Forearm of a 10 kg robot. Origin: where roll axis (X, forward) and bend axis (Y) cross; Z up.

- Root: the roll reducer's output, face at x = −372, 76 mm pilot, twelve M4 on 57 mm. A cable tube on the axis, 24 mm across at its end, is held here.
- Bend reducer: 72 mm spigot, 90 mm flange seated at y = −68, eight M3 on 82 mm.
- Opposite bearing unit: 72 mm spigot, seat at y = 82, four M4 on 81 mm.
- The wrist between them fills y = −57 to 72 and swings on a 120 mm radius.
- Two motors, 60 mm square and 104 mm long, with shafts outward: at x = −242 (far side) and x = −305 (near side), both z = 58. Belts run to the bend axis; plugs must be reachable.
- Width 210 mm at most, before covers.
- Root load: 300 N m bending in work and about 900 in a crash; 137 N m twist.
- Dusty; 600 a year.

Two motors, two belts and a fork in one light link call for a hollow casting. I use A356 in sand with cores; at 600 a year a die for this shape is hard to pay back.

The motors lie crosswise, one from each side, 63 mm apart, so their bodies pass each other with about 3 mm to spare. Each enters through a milled window and sits on two pads, where it can slide to tension its belt. The belts run in shallow rooms in the outer cheeks, whose rims lie at y = ±92, so the casting is 184 mm wide. The fork's gap is 133 mm, with a full round at its root to spread the stress.

A slanted opening in the belly lets a straight driver reach the twelve root screws, the top two only while the motors are out, and a hand reach the plugs. A crash loads the worst of those screws by 4 × 900 / (12 × 0.057) ≈ 5.3 kN, which is close to the preload of an M4 of class 12.9, about 7 kN, so none of that may be lost. A bare 7 mm head round a 4.5 mm hole would bear on 22.6 mm² of the casting, at 7000 / 22.6 ≈ 310 MPa, and sand-cast A356 yields at about 165 MPa even in T6. So each root screw gets a hardened washer, 9 mm across and 0.8 mm thick, which bears on 47.7 mm², at 7000 / 47.7 ≈ 150 MPa. The casting is ordered in T6, as untreated it yields below 130 MPa, and is machined after that treatment, which warps it a little. The washers lie in the screws' 16 mm spot faces, and a 20 mm screw still has 4.2 mm of thread in the reducer. Both 72 mm bores are machined from the cheeks. The far one sets the bend axis; in the near one the bearing unit has a little play, so that it can line up.

The model, in build123d:

```python
"""Forearm, cast in A356-T6. The origin here is on the roll axis, 640 mm behind the bend axis: take 640 from x to get the brief's x."""

import math
from types import SimpleNamespace as Sizes
from build123d import *

FOREARM_LENGTH = 640
PITCH = {3: 0.5, 4: 0.7, 5: 0.8, 6: 1, 8: 1.25, 10: 1.5, 12: 1.75, 16: 2}
CLEAR = {3: 3.4, 4: 4.5, 5: 5.5, 6: 6.6, 8: 9, 10: 11, 16: 18}
LEAD_IN = 0.5
MILLED_PLAY = 0.02  # is added to a pilot bore over 100: the middle of H7
ZERO_D, ZERO_L = 3, 6  # reamed holes on both sides of a joint, which a two-pin gauge enters only at that axis' zero
STAND = (Align.CENTER, Align.CENTER, Align.MIN)
HANG = (Align.CENTER, Align.CENTER, Align.MAX)
J4_GEARBOX = Sizes(od=115, flange=9, pcd=102, n=12, m=4, body=90, rear=27.5, nose=0, out=76, out_z=21, out_pcd=57, out_n=12, out_m=4, out_l=6,
                   sleeve=42, bore=29, tail=33.5, in_pcd=35.5, in_m=3, in_l=4.5, ratio=80, rated=63, peak=137, grams=(900, 600, 550))
J5_GEARBOX = Sizes(od=90, flange=7, pcd=82, n=8, m=3, body=66, rear=9, nose=72, out=70, out_z=33, out_pcd=62, out_n=16, out_m=3, out_l=7.5,
                   sleeve=10, bore=0, tail=30, in_pcd=0, ratio=80, rated=34, peak=74, grams=(450, 520, 80))


def facing(x, y, z, way):
    """A place whose Z looks along "+X", "-Y" and so on."""
    axis = Vector(*[(way[1] == k) * (1 if way[0] == "+" else -1) for k in "XYZ"])
    return Plane((x, y, z), (0, 1, 0) if way[1] == "X" else (1, 0, 0), axis).location


def ring(pcd, count, start=0, z=0):
    return [Rot(0, 0, start + 360 * k / count) * Pos(pcd / 2, 0, z) for k in range(count)]


def on(place, spots):
    return [place * spot for spot in spots]


def side(y):
    """The XZ plane at y; it extrudes toward -Y."""
    return Plane.XZ.offset(-y)


def outline(circles, grow=0):
    """The face round circles (x, y, r), taken anticlockwise; a negative r is a hollow corner."""
    runs = []
    for (x0, y0, r0), (x1, y1, r1) in zip(circles, circles[1:] + circles[:1]):
        turn = math.atan2(y1 - y0, x1 - x0) - math.acos((r0 - r1) / math.hypot(x1 - x0, y1 - y0))
        out = Vector(math.cos(turn), math.sin(turn))
        runs.append((Vector(x0, y0) + out * (r0 + grow), Vector(x1, y1) + out * (r1 + grow)))
    edges = []
    for (a, b), (c, _) in zip(runs, runs[1:] + runs[:1]):
        edges += [Edge.make_line(a, b), Edge.make_tangent_arc(b, b - a, c)]
    return Face(Wire(edges))


def arc(x, y, way, r):
    """The circle of an outline that passes (x, y), where it faces that way."""
    return x - r * math.cos(math.radians(way)), y - r * math.sin(math.radians(way)), r


def oblong(x0, x1, y0, y1, r):
    return [(x1 - r, y0 + r, r), (x1 - r, y1 - r, r), (x0 + r, y1 - r, r), (x0 + r, y0 + r, r)]


def half_section(points):
    """The face of (radius, z) points, ready to revolve about Z."""
    return Face(Wire.make_polygon([(r, 0, z) for r, z in dict.fromkeys(points)]))


def turned(points):
    return Solid.revolve(half_section(points), 360, Axis.Z)


def pad(d, height, flare, stock):
    """A cast pad whose finished face is on z = 0."""
    return turned([(0, stock), (d / 2, stock), (d / 2, 0), (d / 2 + flare, -height), (0, -height)])


def drilled(d, depth):
    Cylinder(d / 2, depth, align=HANG, mode=Mode.SUBTRACT)


def tapped(m, depth):
    """A blind thread, with its core drilled two pitches deeper."""
    core, floor = (m - PITCH[m]) / 2, -depth - 2 * PITCH[m]
    add(turned([(0, 0), (m / 2, 0), (m / 2, -depth), (core, -depth), (core, floor), (0, floor)]), mode=Mode.SUBTRACT)


def seat_size(d):
    return d + MILLED_PLAY * (d > 100)


def seat(d, depth):
    """A bore with a lead-in."""
    r = seat_size(d) / 2
    add(turned([(0, 0), (r + LEAD_IN, 0), (r, -LEAD_IN), (r, -depth), (0, -depth)]), mode=Mode.SUBTRACT)


def case_holes(box, z=0):
    return ring(box.pcd, box.n, 180 / box.n if box.n % 4 == 0 else 0, z)


def output_holes(box, z=0):
    return ring(box.out_pcd, box.out_n, 180 / box.out_n, z)


PILOT_H = 3
ALLOY_WALL = 6
BARREL_R = 72
J4_SEAT_X = 247
MOTOR_WINDOW, WINDOW_DEPTH = oblong(-32.5, 32.5, -31.5, 31.5, 6), 15  # milled
SLOT_X, SLOT_Y, PAD_R, PAD_H = 38.5, 13, 5.5, 2
PLATE_SLOTS = [Pos(x, y) for x in (-SLOT_X, SLOT_X) for y in (-SLOT_Y, SLOT_Y)]


def motor_window(face, stock):
    """The window that a 60 frame motor passes through."""
    extrude(face * Pos(0, 0, 5) * outline(MOTOR_WINDOW, -stock), -5 - WINDOW_DEPTH, mode=Mode.SUBTRACT)


def motor_bay(face, stock):
    """Two pads for a motor plate, and the window between them."""
    for x in (-SLOT_X, SLOT_X):
        extrude(face * Pos(0, 0, stock) * outline([(x, -SLOT_Y, PAD_R), (x, SLOT_Y, PAD_R)]), -PAD_H - 1 - stock)
    motor_window(face, stock)


ROOT_X = J4_SEAT_X + J4_GEARBOX.out_z
CHEEK_R, CHEEK_Y, CHEEK_CROWN, CHEEK_RIM = 57, 92, 4, 10.5
CHEEK_SHAPE = [(FOREARM_LENGTH, 0, CHEEK_R), arc(385, 106, 90, 200), (308, 84, 22), (290, 68, 17), (293, 16, 20), (313, 4, 17), arc(390, 13, 270, -100)]
FORK_FAR_Y, FORK_NEAR_Y, CROTCH_X = -59, 74, 438
FORK_Y, FORK_R = (FORK_NEAR_Y + FORK_FAR_Y) / 2, (FORK_NEAR_Y - FORK_FAR_Y) / 2
FORK_GAP = [(800, FORK_Y, FORK_R), (CROTCH_X + FORK_R, FORK_Y, FORK_R)]
J5_SEAT_Y, CARTRIDGE_SEAT_Y, CARTRIDGE_D, TIP_SEAT_D = -68, 82, 72, 90
MOTOR_Y, MOTOR_Z = 74, 58
COVER_HOLES = [(316, 100.5), (426, 96), (522, 76.5), (608, 59), (579.5, -35), (486, -6), (390, 18.5), (308, -6.5)]
NOSE_HOLES = [(683.5, -27.5)]
ROOT_WEB_X = 283
ROOT_HUB_D = 88
PASSAGE_D = 78
J4_TUBE_SEAT = 24
SPOT_D, SPOT_H = 16, 2  # seats of the root's screws, each on a hardened washer, 9 x 0.8
BELT_PITCH = 3


def belt_centres(teeth, first, second):
    """The centre distance at which a toothed belt lies taut on two pulleys."""
    spare, step = BELT_PITCH * (teeth - (first + second) / 2), BELT_PITCH * (first - second) / (2 * math.pi)
    return (spare + math.sqrt(spare ** 2 - 8 * step ** 2)) / 4


J5_BELT = (202, 36, 36)
J6_BELT = (237, 24, 36)
J5_MOTOR_X, J6_MOTOR_X = (FOREARM_LENGTH - math.sqrt(belt_centres(*belt) ** 2 - MOTOR_Z ** 2) for belt in (J5_BELT, J6_BELT))
J5_MOTOR_FACE = facing(J5_MOTOR_X, -MOTOR_Y, MOTOR_Z, "-Y")
J6_MOTOR_FACE = facing(J6_MOTOR_X, MOTOR_Y, MOTOR_Z, "+Y") * Rot(0, 0, 180)
J5_SEAT = facing(FOREARM_LENGTH, J5_SEAT_Y, 0, "-Y")
CARTRIDGE_SEAT = facing(FOREARM_LENGTH, CARTRIDGE_SEAT_Y, 0, "+Y")
CARTRIDGE_HOLES = ring(81, 4, 45)
ROOT_FACE = facing(ROOT_X - PILOT_H, 0, 0, "-X")
HATCH_X, HATCH_SLANT, HATCH_RIM_T, HATCH_ROOM = 397, 35, 9, 2.5
HATCH = Pos(HATCH_X, 0, 0) * Rot(0, -HATCH_SLANT, 0) * facing(0, 0, 0, "-Z")
HATCH_PLAN = [(50, 0, 30), (30, 44, 8), (-30, 44, 8), (-50, 0, 30), (-30, -44, 8), (30, -44, 8)]
HATCH_HOLES = [Pos(x, y) for x, y, _ in HATCH_PLAN if y]
FOREARM_ZEROS = [facing(ROOT_X + 9, 0, 1 - BARREL_R, "-Z"), facing(FOREARM_LENGTH, -67, -CHEEK_R - 2, "-Z")]  # of J4 and J5
CHEEK_PADS = [Pos(470, FORK_Y + y, 97) * Rot(0, 12, 0) for y in (-65.5, 65.5)]  # tapped for a user's lead clamps


def cover_holes(hand, holes=(*COVER_HOLES, *NOSE_HOLES), height=0):
    return [facing(x, hand * (CHEEK_Y + height), z, "+Y" if hand > 0 else "-Y") for x, z in holes]


def forearm_casting(stock=0):
    along = facing(0, 0, 0, "+X")
    with BuildPart() as room:  # motor room
        extrude(side(MOTOR_Y - PAD_H - ALLOY_WALL) * outline(CHEEK_SHAPE, CHEEK_CROWN / 2 - ALLOY_WALL - 1), 2 * (MOTOR_Y - PAD_H - ALLOY_WALL))
        split(bisect_by=Plane.YZ.offset(CROTCH_X + 16), keep=Keep.BOTTOM)
        extrude(Pos(0, 0, -100) * outline(FORK_GAP, ALLOY_WALL), 250, mode=Mode.SUBTRACT)
        split(bisect_by=Plane.YZ.offset(ROOT_WEB_X + SPOT_H))
        split(bisect_by=Plane(HATCH).offset(-HATCH_RIM_T), keep=Keep.BOTTOM)
    with BuildPart() as chin:  # the passage's wall, and the hatch's rim
        with Locations(along * Pos(0, 0, ROOT_WEB_X + 20)):
            Cylinder(PASSAGE_D / 2 + ALLOY_WALL, 180, align=STAND)
        split(bisect_by=Plane(HATCH).offset(-2), keep=Keep.BOTTOM)
        extrude(HATCH * Pos(0, 0, stock) * outline(HATCH_PLAN), -HATCH_RIM_T - 6 - stock)
    with BuildPart() as arm:
        loft([side(y) * outline(CHEEK_SHAPE, grow) for y, grow in ((CHEEK_Y + stock, 0), (0, CHEEK_CROWN), (-CHEEK_Y - stock, 0))])
        extrude(Pos(0, 0, -100) * outline(FORK_GAP), 250, mode=Mode.SUBTRACT)
        fillet(arm.edges(Select.NEW), 4)
        with Locations(along):  # collar
            add(turned([(0, ROOT_X - PILOT_H - stock), (ROOT_HUB_D / 2, ROOT_X - PILOT_H - stock), (ROOT_HUB_D / 2, ROOT_X), (BARREL_R - 3, ROOT_X), (BARREL_R - 1, ROOT_X + 2),
                        (BARREL_R - 2, 288), (60, 312), (48, 332), (44, 334), (0, 334)]))
        extrude(HATCH * outline(HATCH_PLAN, HATCH_ROOM), 60, mode=Mode.SUBTRACT)
        add(chin.part)
        for place in CHEEK_PADS:
            add(place * pad(14, 6, 2, 0))
        add(room.part, mode=Mode.SUBTRACT)
        with Locations(along):
            add(turned([(0, ROOT_WEB_X + SPOT_H), (PASSAGE_D / 2, ROOT_WEB_X + SPOT_H), (PASSAGE_D / 2, 470), (0, 470)]), mode=Mode.SUBTRACT)
        for hand, tip, motor, step in ((1, CARTRIDGE_SEAT, J6_MOTOR_FACE, 400), (-1, J5_SEAT, J5_MOTOR_FACE, 460)):  # belt rooms
            with BuildPart(mode=Mode.PRIVATE) as bay:
                floor = abs(tip.position.Y) - PAD_H
                extrude(side(hand * 100) * outline(CHEEK_SHAPE, -CHEEK_RIM), hand * (100 - min(floor, MOTOR_Y - PAD_H)))
                with Locations((step, 0, 0)):
                    Box(400, 2 * max(floor, MOTOR_Y - PAD_H), 300, align=(Align.MIN if hand > 0 else Align.MAX, Align.CENTER, Align.CENTER), mode=Mode.SUBTRACT)
            add(bay.part, mode=Mode.SUBTRACT)
            motor_bay(motor, stock)
            with Locations(tip * Pos(0, 0, stock)):
                Cylinder(TIP_SEAT_D / 2, PAD_H + 1 + stock, align=HANG)
                drilled(CARTRIDGE_D - 2 * stock, 14)
    return arm.part


with BuildPart() as arm:
    add(forearm_casting())
    with Locations(ROOT_FACE):
        seat(J4_GEARBOX.out, PILOT_H)
    with Locations(ROOT_FACE * Pos(0, 0, -PILOT_H)):
        drilled(J4_TUBE_SEAT, 20)
    with Locations(*on(HATCH, HATCH_HOLES)):
        tapped(4, 11)
    with Locations(*FOREARM_ZEROS):
        drilled(ZERO_D, ZERO_L)
    with Locations(*CHEEK_PADS):
        tapped(6, 9)
    with Locations(*on(ROOT_FACE, output_holes(J4_GEARBOX))):
        drilled(CLEAR[J4_GEARBOX.out_m], 18)
    with Locations(*on(facing(ROOT_WEB_X + SPOT_H, 0, 0, "+X"), output_holes(J4_GEARBOX))):
        drilled(SPOT_D, SPOT_H)
    with Locations(J5_SEAT, CARTRIDGE_SEAT):
        seat(CARTRIDGE_D, 3)
    with Locations(*on(J5_SEAT, case_holes(J5_GEARBOX))):
        drilled(J5_GEARBOX.m, 10)
    with Locations(*on(CARTRIDGE_SEAT, CARTRIDGE_HOLES), *on(J5_MOTOR_FACE, PLATE_SLOTS), *on(J6_MOTOR_FACE, PLATE_SLOTS)):
        drilled(4, 9)
    with Locations(*cover_holes(1), *cover_holes(-1)):
        tapped(4, 9.5)

result = arm.part
```
